- Job: inside a telephone's speaking head, connect a flexible lead, which must come off with a screwdriver, to a thin copper wire that stays for good.
- Place: the flat back of an oak disc. The free band runs from 27.5 to 37 mm radius, with about 7 mm of height at its outer side.
- Oak: two holes 8 mm apart, on a line square to the radius and 32 mm from the centre: a pilot for a 2.5 mm wood screw, and a plain hole 3.4 mm wide and 4.5 mm deep.
- Lead: its bare end, 0.5 mm thick when clamped, goes under an M3 x 8 screw with a 0.5 mm washer.
- Wire: up to 0.8 mm thick.
- The oak shrinks and swells, and the connection must not depend on a screw's grip in it. The piece must not turn when the lead is tightened.
- Two per telephone, 1,600 a year.

Since wood can't be trusted to keep up contact pressure, both connections are made in one piece of metal, and the wood screw only holds it down. Brass takes a thread and solder, and doesn't rust in damp oak.

The block is 7 x 16 x 4 mm, cut from stock bar. Its 7 mm width fits the free band, and 4 mm of height gives the M3 thread eight turns. The thread goes right through: the 8 mm screw, less washer, lead and block, stands 3 mm out below, in the oak's plain hole. That tip and the wood screw, 8 mm apart, keep the block from turning.

A 2.8 mm hole clears the wood screw. The permanent wire is soldered into a 1.2 mm hole, 2.5 mm deep, in the middle of one long side, away from both screws, so the lead can be changed without disturbing it.

CAD program (FreeCAD, mm):

```python
"""Terminal block.

The origin is the middle of the face that lies on the oak; +Z points into the oak, and +X away from the disc's centre.
"""

import FreeCAD as App
import Part
from FreeCAD import Vector

wood_clear = 2.8
terminal_size = (7, 16, 4)
terminal_y = 4
wire_hole = (1.2, 2.5)

width, length, height = terminal_size
block = Part.makeBox(width, length, height, Vector(-width / 2, -length / 2, -height))
wood_hole = Part.makeCylinder(wood_clear / 2, height, Vector(0, -terminal_y, -height))
terminal_hole = Part.makeCylinder(3 / 2, height, Vector(0, terminal_y, -height))
wire = Part.makeCylinder(
    wire_hole[0] / 2, wire_hole[1], Vector(-width / 2, 0, -height / 2), Vector(1, 0, 0)
)

result = block.cut([wood_hole, terminal_hole, wire])
Part.show(result)
```
